This is the fixed end of a welded metal bellows that separates vacuum (outside) from room air (inside). Heights are from the boss that it stands on.
- Boss: flat, with a 41 x 2 O-ring in a groove 39.6 to 45 mm across, inside a 52 mm spot face.
- Bellows: 45 mm outside, 30 mm inside, welded on at 16 mm.
- A 25.95 mm guide tube passes up through the middle and centres the part.
- Four M4 screws come up from the air side on a 33.5 mm circle, at 45° to the main axes, and reach 8 mm in.
- A shield sleeve, 47.5 mm inside and 50 outside, stands 1 mm above the boss. Its M3 screw is at 7 mm, on a main axis.
- Helium-tight. The bellows pushes with about 105 N.
- 400 a year.

The bellows is welded on, so the part is 316 stainless, turned, drilled, polished on the sealing face and passivated.

From below it has three steps. A 49 mm foot, 1 mm high, covers the O-ring groove with 2 mm to spare and carries the sleeve. A 47.4 mm land centres the sleeve. A 45 mm lip, 3 mm high, matches the bellows for the weld and keeps the heat away from the land. The 26 mm bore fits the guide tube.

The M4 holes lie inside the O-ring, on the air side. They have 9.2 mm of thread for the screws' 8 mm. The sleeve's M3 hole starts in the vacuum, so it must stay blind: it is 6.5 mm deep and leaves 4.2 mm of metal to the bore. It lies between two M4 holes, so it meets neither.

The model, in OpenSCAD:

```openscad
// Guide.

$fn = 96;
eps = 0.01;

LEAD = 0.5; // lead-in and edge break
BOSS_Z = 178;
FOOT_D = 49;
FOOT_H = 1;
GUIDE_D = 47.5;
GUIDE_T = 13;
LIP_H = 3;
TUBE_D = 26;
GUIDE_PCD = 33.5;
GUIDE_SCREW = 4;
GUIDE_DRILL = 3.3;
GUIDE_TAP = 9.2;
GUIDE_DEPTH = 10.5;
BELLOWS_D = 45;
SLEEVE_PLAY = 0.1;
SLEEVE_SCREW = 3;
SLEEVE_DRILL = 2.5;
SLEEVE_TAP = 5;
SLEEVE_DEPTH = 6.5;
LOWER_SCREW_Z = 185;
GUIDE_SCREWS = [for (a = [45, 135, 225, 315]) GUIDE_PCD / 2 * [cos(a), sin(a)]];

// A blind tapped hole, as a solid to cut.
module tapped(d, thread, drill, depth) {
    translate([0, 0, -eps]) {
        cylinder(d = d, h = thread + eps);
        cylinder(d = drill, h = depth + eps);
    }
}

// The place on the back of a round of diameter d, z up, into the metal.
module behind(d, z) {
    translate([0, d / 2, z]) rotate([90, 0, 0]) children();
}

seat = GUIDE_D - SLEEVE_PLAY;

module body() {
    rotate_extrude()
        polygon([
            [TUBE_D / 2 + LEAD, 0],
            [FOOT_D / 2, 0],
            [FOOT_D / 2, FOOT_H],
            [seat / 2, FOOT_H],
            [seat / 2, GUIDE_T - LEAD],
            [seat / 2 - LEAD, GUIDE_T],
            [BELLOWS_D / 2, GUIDE_T],
            [BELLOWS_D / 2, GUIDE_T + LIP_H], // weld lip
            [TUBE_D / 2, GUIDE_T + LIP_H],
            [TUBE_D / 2, LEAD]
        ]);
}

difference() {
    body();
    for (p = GUIDE_SCREWS)
        translate(p) tapped(GUIDE_SCREW, GUIDE_TAP, GUIDE_DRILL, GUIDE_DEPTH);
    behind(seat, LOWER_SCREW_Z - BOSS_Z)
        tapped(SLEEVE_SCREW, SLEEVE_TAP, SLEEVE_DRILL, SLEEVE_DEPTH);
}
```
